A fairing is needed round the right-hand tilting motor mount of a drone, 100 a year. From the centre of the tilt axis, x is outboard, y aft, z up. A ball-shaped cowl of radius 26.5 turns in its front; it is only the ball's zone from 9 to 19 ahead of the axis, so it reaches 24.9 to each side. A 7 mm link pin crosses the outboard side 20 from the axis, sweeping from 30 degrees above straight aft, over the top, to 15 above straight ahead. A servo, 12 wide with ears 41 long, stands out of that side, centred at y 64.

A 16 mm boom lies on the y axis from 86 to 159. The wing's leading edge is at y 117, z -9; its boom socket, 20.6 across and centred 1 below the boom, must pass as the fairing slides on from ahead. A bolt at y 96 and a plug carrier up to y 125 are reached from below. The carrier closes its opening from y 101 back, with 0.15 of play above and 0.3 at each side. Rotor loads bypass the fairing, but rain must not enter the wing.

With no rotor load to carry, this is a thin shell: 0.8 mm nylon, powder-printed and painted. Printing suits a left- or right-handed shape with inner walls at 100 a year.

The tube is 59 across, clearing the turning cowl by 1 mm or more. Its mouth is cut back to two rounded cheeks so that the motor can swing, and the cheeks are thickened to 1.3, and to 2.2 at their tips. From y -20 to 20 the outboard one is filled to a flat inner face 26 out from the centre, so it is up to 3.5 thick there, and clears the cowl by 1.1. A curved slot, 9.8 wide, gives the link pin 1.4 each side; the servo's window has the same play.

A wall at y 101 shuts off the wing. Its sleeve, 25.5 long, centres the shell on the boom. Water leaves by the opening below, 34 wide, which also gives access to bolt and plugs; a small lug there takes the carrier's two screws. The opening also cuts 34 of width out of the wall's foot, which the carrier fills. Rain would seep into the wing through the carrier's play of 0.15 to 0.3, so the carrier is bedded in silicone each time it is fitted. The bead is laid along its whole edge before it goes up, since its plugs then hide the joint above them. A neutral-cure silicone of the alkoxy kind doesn't corrode their contacts, as the oxime kind can, and peels off when the carrier next comes out. It needs a day to cure, and until then the drone stays out of the rain.

The tail narrows into the wing, with an oval flange for bonding. A round passage through the tail lets the socket by, and is filled with epoxy afterwards.

The part in CadQuery (millimetres):

```python
"""Starboard nacelle, from the centre of the tilt axis: y is aft and z up, but outboard is -x. It is drawn as the port one, with outboard at +x, and mirrored at the end."""

import math
import cadquery as cq

SEAM = 0.15  # bond line between upper and lower skins, in the chord plane
GLUE = 0.15  # bond line between skin and frame
HEEL = 0.7  # height of a trailing edge as trimmed
THINNING = {7: 0.7, 8: 0.5, 9: 0.7}  # the skin's share of its thickness at the corners of that edge
ROOT = 247  # seam between body and wing
SPAR_SWEEP = 29  # spar, ribs, tip crease and elevon ends are square to one another
WING = [
    (ROOT + 0.2, -88, 0, 218.6, 4.2, 4.4, (66, 80, 17, 0.5, 0.35), (66, 80, 12, 0.5, 0.35)),
    (679.5, 195, SPAR_SWEEP, 82.5, 2.4, 2.4, (26, 32, 6.7, 0.5, 0.35), (26, 32, 4.7, 0.5, 0.35)),
]
PLAY = 0.15  # in tabs and slots
SOCKET_WALL = 1.2
WEB = 0.8
SOCKET_SWELL = 1
LAP = 7  # each skin laps the root rib by this
PIVOT = (280, -183, 9)
TILT_RANGE = (-45, 90)
NACELLE_R, NACELLE_WALL = 29.5, 0.8
NACELLE_FLANGE, NACELLE_FLANGE_Y = (21, 29), 165  # the oval bonding flange round its tail
NACELLE_TAIL = [(98, 29.5, 29.5, -29.5), (113, 28.6, 29.1, -29.3), (128, 26.2, 27.4, -28.4), (143, 22.8, 24.4, -26.6),
                (158, 20, 20.4, -24.2), (173, 17.8, 15.4, -21.6), (186, 16.5, 10.6, -19.4)]  # y, half width, top, bottom
MOUTH_Y, CHEEK = 2, (38, 20.5)
CHEEK_WALLS = ((1.3, 12), (2.2, -14))  # doublers in the mouth and in the cheeks' tips: the wall, and the y where it ends
CHEEK_PAD = 26  # the flat inner face of the outboard cheek, inside the link pin's way
FIREWALL_Y, SLEEVE_WALL = 101, 0.9  # the wall that shuts the wing off, and its sleeve on the boom
OUTLET_W, OUTLET_FROM, OUTLET_TO = 34, 66, 125  # the opening below; behind the wall the socket carrier shuts it, bedded in silicone
CARRIER_TOP = -13
CARRIER_SCREWS = ((5, 121), (-5, 121))
CARRIER_SEATS = (-28.9, -26.3)
BOOM_D = 16
BOOM_TO = 159
BOOM_SOCKET = 32
BOOM_PLAY = 0.2
ARM = 20
ARM_LEAN = 30
NACELLE_PLAY = 1.4  # round the link pin and the servo
PIN_D = 7
SERVO_Y = 57
SERVO = (12, 30, 29)
SERVO_AXIS = 8
EAR_PITCH = 36


def heading(angle):
    return cq.Vector(math.cos(math.radians(angle)), math.sin(math.radians(angle)), 0)


def poles(station, side):
    """The ten control points of one side of an aerofoil: nose curve, crest, tail curve, bevel and the trimmed edge."""
    x, y, skew, chord, edge, bevel, upper, lower = station
    knee, back, high, rise, run = upper if side > 0 else lower
    rest = chord - bevel - back
    outline = [(0, 0), (0, rise * high), (run * knee, high), (knee, high), (back, high), (back + 0.35 * rest, high),
               (back + 0.65 * rest, (high + edge) / 2), (chord - bevel, edge), (chord, min(edge / 2, HEEL)), (chord, 0)]
    return [cq.Vector(x, y, z) + heading(90 + skew) * along for along, z in outline]


def inset(rows, wall):
    """The rows moved in, each in its own plane, so that the surface through them lies a wall further in."""
    moved = []
    for k, row in enumerate(rows):
        across, new = (row[-1] - row[0]).cross(cq.Vector(0, 0, 1)).normalized(), []
        for i, p in enumerate(row):
            sides = [(b - a).cross(across).normalized() for a, b in ((row[max(i - 1, 0)], p), (p, row[min(i + 1, 9)])) if a != b]
            inward = sum(sides, cq.Vector(0, 0, 0)).normalized()
            steps = [rows[j][i] - p for j in (k - 1, k + 1) if 0 <= j < len(rows)]
            slant = sum(min(math.hypot(1, s.dot(inward) / s.dot(across)), 2) for s in steps) / len(steps)
            new.append(p + inward * (wall * slant / inward.dot(sides[0]) * THINNING.get(i, 1)))
        moved.append(new)
    return moved


def toward(row, other, distance):
    """The row carried along the surface toward another, into a plane that far from its own."""
    across = (row[-1] - row[0]).cross(cq.Vector(0, 0, 1)).normalized()
    return [p + (q - p) * (distance / abs((q - p).dot(across))) for p, q in zip(row, other)]


def panel(stations, side, wall, past):
    """The rows of one side's ruled surface. past lengthens its root end."""
    rows = inset([poles(s, side) for s in stations], wall)
    rows[0] = toward(rows[0], rows[1], -past)
    return rows


def curves(p):
    return [cq.Edge.makeBezier(p[:4]), cq.Edge.makeLine(p[3], p[4]), cq.Edge.makeBezier(p[4:8])]


def whole_body(stations, wall, past):
    """Both sides together, a wall inside the skins' outer faces."""
    def section(upper, lower):
        nose = cq.Vector(upper[0].x, upper[0].y, 0)
        above = [nose] + [p + cq.Vector(0, 0, SEAM / 2) for p in upper[1:]]
        below = [nose] + [cq.Vector(p.x, p.y, -p.z - SEAM / 2) for p in lower[1:]]
        return cq.Wire.assembleEdges([*curves(above), cq.Edge.makeLine(above[7], below[7]), *curves(below)])
    sides = zip(panel(stations, 1, wall, past), panel(stations, -1, wall, past))
    return cq.Workplane(obj=cq.Solid.makeLoft([section(*rows) for rows in sides], True))


def wing(depth):
    """The port wing with its bond line, and a depth more, seen from the tilt axis."""
    return whole_body(WING, -GLUE - depth, LAP + 3).translate(tuple(-c for c in PIVOT))


def nacelle_body(wall):
    """A tube with an oval tail that sinks into the wing."""
    def oval(y, half, top, bottom):
        return cq.Wire.makeEllipse(half - wall, (top - bottom) / 2 - wall, cq.Vector(0, y, (top + bottom) / 2),
                                   cq.Vector(0, 1, 0), cq.Vector(1, 0, 0))
    tail = [oval(*row) for row in NACELLE_TAIL]
    front = oval(-CHEEK[0] - 2 - wall, *NACELLE_TAIL[0][1:])
    lofts = [cq.Solid.makeLoft([front, tail[0]], True), cq.Solid.makeLoft(tail)]
    sides = [f for loft in lofts for f in loft.Faces() if f.geomType() != "PLANE"]
    shell = cq.Shell.makeShell([cq.Face.makeFromWires(front), *sides, cq.Face.makeFromWires(tail[-1])])
    return cq.Workplane(obj=cq.Solid.makeSolid(shell).fix())


def lean(length, angle):
    """y and z of the end of an arm that leans forward from upright."""
    return cq.Vector(0, -length * math.sin(math.radians(angle)), length * math.cos(math.radians(angle)))


PIN_AT = lean(ARM, ARM_LEAN)
SERVO_MID = SERVO_Y - SERVO_AXIS + SERVO[1] / 2


def outlet():
    """The opening in the nacelle's underside, through which the cross bolt and both plugs are reached."""
    return (
        cq.Workplane("XY", origin=(0, (OUTLET_FROM + OUTLET_TO) / 2, CARRIER_TOP + PLAY))
        .rect(OUTLET_W, OUTLET_TO - OUTLET_FROM)
        .extrude(-NACELLE_R)
        .edges("|Z")
        .fillet(5)
    )


def pin_way():
    """The link pin's way through the outboard wall, for the whole tilt."""
    half = PIN_D / 2 + NACELLE_PLAY
    start = 90 + ARM_LEAN - TILT_RANGE[1] - 3
    end = start + TILT_RANGE[1] - TILT_RANGE[0] + 6
    middle = (start + end) / 2
    first = heading(start) * (ARM + half)
    slot = (
        cq.Workplane("YZ")
        .moveTo(first.x, first.y)
        .threePointArc(heading(middle) * (ARM + half), heading(end) * (ARM + half))
        .threePointArc(heading(end) * ARM + heading(end + 90) * half, heading(end) * (ARM - half))
        .threePointArc(heading(middle) * (ARM - half), heading(start) * (ARM - half))
        .threePointArc(heading(start) * ARM + heading(start - 90) * half, first)
        .close()
        .extrude(40)
    )
    entry = (
        cq.Workplane("XY", origin=(0, PIN_AT.y - 30, PIN_AT.z - half - 0.2))
        .box(40, 30, 20, centered=False)
    )
    return slot.union(entry)


def closed_nacelle():
    """Its sleeve centres it on the boom. Air and rain leave by the outlet, ahead of the wall."""
    firewall = cq.Plane((0, FIREWALL_Y, 0), (1, 0, 0), (0, 1, 0))
    inside = nacelle_body(NACELLE_WALL).intersect(
        cq.Workplane("XY", origin=(-40, NACELLE_TAIL[-1][0] - NACELLE_WALL - 300, -40)).box(80, 300, 80, centered=False)
    )
    nacelle = (
        cq.Workplane("XY", origin=(0, NACELLE_FLANGE_Y, 0))
        .ellipse(*NACELLE_FLANGE)
        .extrude(NACELLE_R)
        .intersect(wing(NACELLE_WALL))
        .union(nacelle_body(0))
        .cut(inside)
        .union(cq.Workplane(firewall).circle(NACELLE_R - NACELLE_WALL / 2).extrude(WEB))
    )

    for wall, end in CHEEK_WALLS:
        nacelle = nacelle.union(
            cq.Workplane("XZ", origin=(0, end, 0))
            .circle(NACELLE_R - NACELLE_WALL / 2)
            .circle(NACELLE_R - wall)
            .extrude(end + CHEEK[0] + 1)
        )
    pad_r = NACELLE_R - NACELLE_WALL / 2
    pad_h = math.sqrt(pad_r**2 - CHEEK_PAD**2)
    pad = (
        cq.Workplane("XZ")
        .moveTo(CHEEK_PAD, -pad_h)
        .threePointArc((pad_r, 0), (CHEEK_PAD, pad_h))
        .close()
        .extrude(ARM, both=True)
    )

    # the mouth leaves two cheeks
    mouth = (
        cq.Workplane("YZ", origin=(0, MOUTH_Y - 30, 0))
        .rect(60, 80)
        .extrude(40, both=True)
        .cut(cq.Workplane("YZ").ellipse(*CHEEK).extrude(40, both=True))
    )

    # the servo's window
    window = (
        cq.Workplane("YZ", origin=(0, SERVO_MID, 0))
        .rect(EAR_PITCH + 5 + 2 * NACELLE_PLAY, SERVO[0] + 2 * NACELLE_PLAY)
        .extrude(40)
        .edges("|X")
        .fillet(2)
    )
    nacelle = nacelle.union(pad).cut(mouth).cut(pin_way()).cut(window)

    # the foot of the lug for the carrier's screws
    lug, seat = CARRIER_SCREWS[0][0], CARRIER_SEATS[1]
    foot = (
        cq.Workplane("XY", origin=(-lug, OUTLET_TO - 1, seat - 8))
        .box(2 * lug, 4, 10, centered=False)
        .intersect(nacelle_body(NACELLE_WALL / 2))
    )
    nacelle = nacelle.union(foot).cut(outlet())

    # the lug
    screws = cq.Workplane("XY", origin=(0, 0, seat)).pushPoints(CARRIER_SCREWS)
    nacelle = (
        nacelle
        .union(
            cq.Workplane("XY", origin=(0, CARRIER_SCREWS[0][1], seat))
            .box(2 * lug, OUTLET_TO + 1 - CARRIER_SCREWS[0][1], 2, centered=(True, False, False))
        )
        .union(screws.circle(2.6).extrude(4.6, combine=False))
        .cut(
            cq.Workplane("XY", origin=(0, 0, seat))
            .pushPoints(CARRIER_SCREWS)
            .circle(0.85)
            .extrude(4.6)
        )
        .cut(wing(0))
    )

    # the sleeve
    sleeve = (
        cq.Workplane(firewall)
        .circle((BOOM_D + BOOM_PLAY) / 2 + SLEEVE_WALL)
        .extrude(BOOM_TO - BOOM_SOCKET - FIREWALL_Y - 0.5)
    )
    boom = cq.Workplane(firewall).circle((BOOM_D + BOOM_PLAY) / 2).extrude(BOOM_TO - FIREWALL_Y)
    return nacelle.union(sleeve).cut(boom)


def socket_way():
    """The boom's socket passes here as the nacelle slides on."""
    return (
        cq.Workplane(cq.Plane((0, BOOM_TO, -SOCKET_SWELL), (1, 0, 0), (0, 1, 0)))
        .circle((BOOM_D + BOOM_PLAY) / 2 + SOCKET_WALL + SOCKET_SWELL + 0.2)
        .extrude(50)
    )


piece = closed_nacelle().cut(socket_way())

result = piece.mirror("YZ")
```
